One drum hauls both sheets of a robotic sailboat, each a 2 mm braided line. In 6.5 turns it must take in about 850 mm of main sheet and 570 mm of jib sheet, which pull 250 N and 150 N. It sits on a 12 mm stainless shaft, between a clutch hub and a bracket cheek 64 mm apart, inside a guard of 51.6 mm bore. A clutch limits the torque to 12 N m. Each line runs square off the middle of its groove to a block about a metre away, and a shock cord keeps it taut. The lines' ends are stopped with knots, which must not catch on the guard, and the turns must not pile up, or the trim would drift. It works wet with salt; one drum a year.

The two lengths fix the line diameters: 858 / (6.5π) = 42 mm and 572 / (6.5π) = 28 mm. With 2 mm line, the cores are 40 and 26 mm. Each groove is 20 mm wide, so seven turns of taut line, 14 mm in all, lie in one layer and the lever stays constant.

The drum is turned from acetal, which doesn't corrode. It is 50 mm across, 0.8 mm clear of the guard all round, and 62 mm long.

A 14 mm flange between the grooves does two jobs. Its 8 mm pockets, 15 mm deep, take the stopper knots below the rim; a 2.5 mm hole leads each line there from its groove. A 4 mm cross hole, square to the pockets, takes the pin to the shaft. With a 40 mm pin, 12 N m presses on the plastic at about 8 MPa on average.

The part in FreeCAD (millimetres):

```python
"""Winch drum. Each sheet is led from its groove into a pocket in the middle flange, where its stopper knot lies below the rim."""

import FreeCAD as App
import Part
from FreeCAD import Vector

DRUM_D = 50
DRUM_HALF = 31
MAIN_CORE = 40
JIB_CORE = 26
GROOVE_Z = 17
GROOVE_W = 20
GROOVES, KNOT_D, KNOT_DEEP = [(JIB_CORE, -GROOVE_Z), (MAIN_CORE, GROOVE_Z)], 8, 15
SHAFT_D = 12
SHAFT_PIN = 4

X = Vector(1, 0, 0)
Y = Vector(0, 1, 0)
Z = Vector(0, 0, 1)
SIDES = (-1, 1)

drum = Part.makeCylinder(DRUM_D / 2, 2 * DRUM_HALF, Z * -DRUM_HALF)
drum = drum.cut(Part.makeCylinder(SHAFT_D / 2 + 0.025, 2 * DRUM_HALF + 2, Z * -(DRUM_HALF + 1)))
drum = drum.makeChamfer(0.5, [e for e in drum.Edges if isinstance(e.Curve, Part.Circle)])

for (core, z), s in zip(GROOVES, SIDES):
    base = Vector(0, 0, z - GROOVE_W / 2)
    groove = Part.makeCylinder(DRUM_D / 2 + 1, GROOVE_W, base).cut(Part.makeCylinder(core / 2, GROOVE_W, base))
    drum = drum.cut(groove)
    drum = drum.cut(Part.makeCylinder(KNOT_D / 2, KNOT_DEEP + 1, Y * (s * (DRUM_D / 2 + 1)), Y * -s))
    # The sheet's hole runs from the end of the drum into the knot's pocket
    drum = drum.cut(Part.makeCylinder(1.25, DRUM_HALF + 1, Vector(0, s * (core / 2 + 1.5), s * (DRUM_HALF + 1)), Z * -s))

drum = drum.cut(Part.makeCylinder(SHAFT_PIN / 2, DRUM_D + 2, X * -(DRUM_D / 2 + 1), X))

result = drum
Part.show(result)
```
